Four of these carry a crop-spraying drone of 30 kg on stubble, so 400 are needed a year. With the ground as datum, the upper end slides up a vertical socket of 22.2 mm bore, from 358 mm to its closed end at 424 mm, and is held by an M4 cross bolt at 368 mm; a brace sleeve of 22.5 mm bore surrounds it from 194 to 227 mm, with a second M4 bolt at 201 mm. A domed rubber foot with a 6 mm sole pushes into the lower end and must stand at least 115 mm outward of the socket's axis; both bolts lie square to that outward direction. A 3 g landing puts 220 N upward on the foot, and the leg lives in spray and mud.

The sockets ask for a 22 mm round member that is straight from the sleeve upward, and the foot asks for an offset. One bent tube does both without a joint.

I use 22 x 1.5 mm 6061. It is bent in the soft T4 state, 47 degrees on a 44 mm radius, then aged to T6 and drilled in a jig. The bend ends about 152 mm above ground, so the sleeve can slide over straight tube.

The sloping part puts the foot 132 mm out. The landing load then bends the leg with 220 x 0.132 = 29 N m. With a section modulus of 464 mm³ that is 63 MPa, well under the alloy's yield of about 240 MPa.

The 4.3 mm cross holes run square to the plane of the bend. They lie on the neutral axis for this load and cost little strength. The open lower end takes the foot's plug.

CAD program (OpenSCAD, mm):

```openscad
// Leg.

$fn = 192;
eps = 0.01;

ARM_Z = 408;  // arm axes above the feet
PLATE_GAP = 48;
LEG_D = 22;
LEG_WALL = 1.5;
LEG_BEND = 47;
LEG_BEND_R = 44;
SHIN = 180;
CROSS_HOLE = 4.3;
FOOT_SOLE = 6;
FOOT_ROUND = 5;
POST_TOP = 8;
LEG_TOP = ARM_Z + PLATE_GAP / 2 - POST_TOP;
LEG_BOLT_Z = ARM_Z - 40;
LEG_END_Z = FOOT_ROUND + (LEG_D / 2 - FOOT_ROUND) * sin(LEG_BEND)
    + (FOOT_SOLE - FOOT_ROUND) * cos(LEG_BEND);
KNEE_Z = LEG_END_Z + SHIN * cos(LEG_BEND);
BRACE_Z = 218;
CORNER_BOLT = 17;

LEG_HOLES_Z = [LEG_BOLT_Z, BRACE_Z - CORNER_BOLT];

BEND_RUN = LEG_BEND_R * tan(LEG_BEND / 2);  // from the knee's corner to the ends of its arc
BEND_Z = KNEE_Z + BEND_RUN;

// A solid bar along the leg's axis, longer by extra at both ends
module bent_bar(d, extra = 0) {
    translate([0, 0, BEND_Z - eps])
        cylinder(d = d, h = LEG_TOP - BEND_Z + eps + extra);

    translate([LEG_BEND_R, 0, BEND_Z])
        rotate([90, 0, 0])
            rotate([0, 0, 180])
                rotate_extrude(angle = LEG_BEND)
                    translate([LEG_BEND_R, 0])
                        circle(d = d);

    translate([SHIN * sin(LEG_BEND), 0, LEG_END_Z])
        rotate([0, -LEG_BEND, 0])
            translate([0, 0, -extra])
                cylinder(d = d, h = SHIN - BEND_RUN + eps + extra);
}

module leg() {
    difference() {
        bent_bar(LEG_D);
        bent_bar(LEG_D - 2 * LEG_WALL, extra = 1);
        for (z = LEG_HOLES_Z)
            translate([0, 0, z])
                rotate([90, 0, 0])
                    cylinder(d = CROSS_HOLE, h = 2 * LEG_D, center = true);
    }
}

leg();
```
